This wheel carries and guides the rubber track at each end of a tracked mower's running gear. Measured from its middle plane, the track's guide horns stand from 15 mm outward on both sides and reach 18 mm in toward the axle, whose centre lies 102 mm above the ground on a track 27 mm thick; two sealed bearings of 20 × 47 × 14 mm, with their inner faces 10 mm either side of the plane, are kept in by standard 47 × 1.75 mm bore circlips. It turns at about 100 rpm in mud and grit under a radial load of up to 3,100 N, and 2,400 are needed a year.

The axle height less the track leaves a radius of 75 mm. The rim is 26 mm wide, which gives each row of horns 2 mm of play, and its edges are rounded by 2 mm.

A solid wheel would be needlessly heavy, so it is sand cast in ductile iron with a 7 mm web between a 6 mm rim and the hub. The web's pockets have 5 to 6° of draft and 4 mm fillets and stay as cast. Only rim and hub are turned.

The load stays still while the wheel turns, so the outer bearing rings would creep in a loose seat. The bore is 46.98 mm for a press fit, and runs straight through so that both seats are cut in one setting. The circlip grooves, 49.5 mm across and 1.85 mm wide, start 24 mm from the middle. The 62 mm hub leaves 6.2 mm of wall behind them, and its 60 mm length leaves a land of 4.15 mm outside. DIN 472 asks for 3.8 mm there, which a 58 mm hub would miss by 0.65 mm.

CAD program (OpenSCAD, mm):

```openscad
// Idler.

$fn = 240;

IDLER_R = 75;
BEARING_OD = 47;
BEARING_W = 14;
SLEEVE_L = 20;
WHEEL_BORE = BEARING_OD - 0.02;  // the outer rings turn under load, so they are pressed in
CLIP_GROOVE = 49.5;
CLIP_GROOVE_W = 1.85;
RIM_W = 26;
RIM_T = 6;
RIM_EDGE = 2;
WEB_T = 7;
HUB_D = 62;
HUB_L = 60;  // the hub's length leaves the land that DIN 472 asks for outside the grooves
CLIP_Z = SLEEVE_L / 2 + BEARING_W;
ARC_STEPS = 16;

function unit(v) = v / norm(v);

// The arc of radius r that rounds corner p between its neighbours.
function corner_arc(before, p, after, r) =
    let (
        a = unit(before - p),
        b = unit(after - p),
        half_angle = acos(max(-1, min(1, a * b))) / 2,
        centre = p + unit(a + b) * r / sin(half_angle),
        from = p + a * r / tan(half_angle) - centre,
        start = atan2(from.y, from.x),
        sweep = (180 - 2 * half_angle) * (cross(a, b) < 0 ? 1 : -1)
    )
    [for (i = [0:ARC_STEPS])
        let (t = start + sweep * i / ARC_STEPS)
        centre + r * [cos(t), sin(t)]];

function xy(p) = [p[0], p[1]];

// A polygon; a third number rounds that corner.
module rounded(points) {
    n = len(points);
    polygon([for (i = [0:n - 1])
        let (p = points[i])
        each len(p) > 2
            ? corner_arc(xy(points[(i + n - 1) % n]), xy(p), xy(points[(i + 1) % n]), p[2])
            : [p]]);
}

// A section (radius, height) to revolve about z.
module turned(profile) {
    rotate_extrude() rounded(profile);
}

// The hollow that stays as cast, from the rim to the hub.
function wheel_web(r) = [
    [r - RIM_T, RIM_W / 2],
    [r - RIM_T - 1, WEB_T / 2, 4],
    [HUB_D / 2 + 3.5, WEB_T / 2, 4],
    [HUB_D / 2 + 2.6, RIM_W / 2]
];

r = IDLER_R;

bore = WHEEL_BORE / 2;
half = [
    [r, RIM_W / 2, RIM_EDGE],
    each wheel_web(r),
    [HUB_D / 2, RIM_W / 2],
    [HUB_D / 2, HUB_L / 2],
    [bore + 0.5, HUB_L / 2],
    [bore, HUB_L / 2 - 0.5],
    [bore, CLIP_Z + CLIP_GROOVE_W],
    [CLIP_GROOVE / 2, CLIP_Z + CLIP_GROOVE_W],
    [CLIP_GROOVE / 2, CLIP_Z],
    [bore, CLIP_Z]
];
lower_half = [for (i = [len(half) - 1:-1:0])
    let (p = half[i])
    len(p) > 2 ? [p[0], -p[1], p[2]] : [p[0], -p[1]]];

turned(concat(half, lower_half));
```
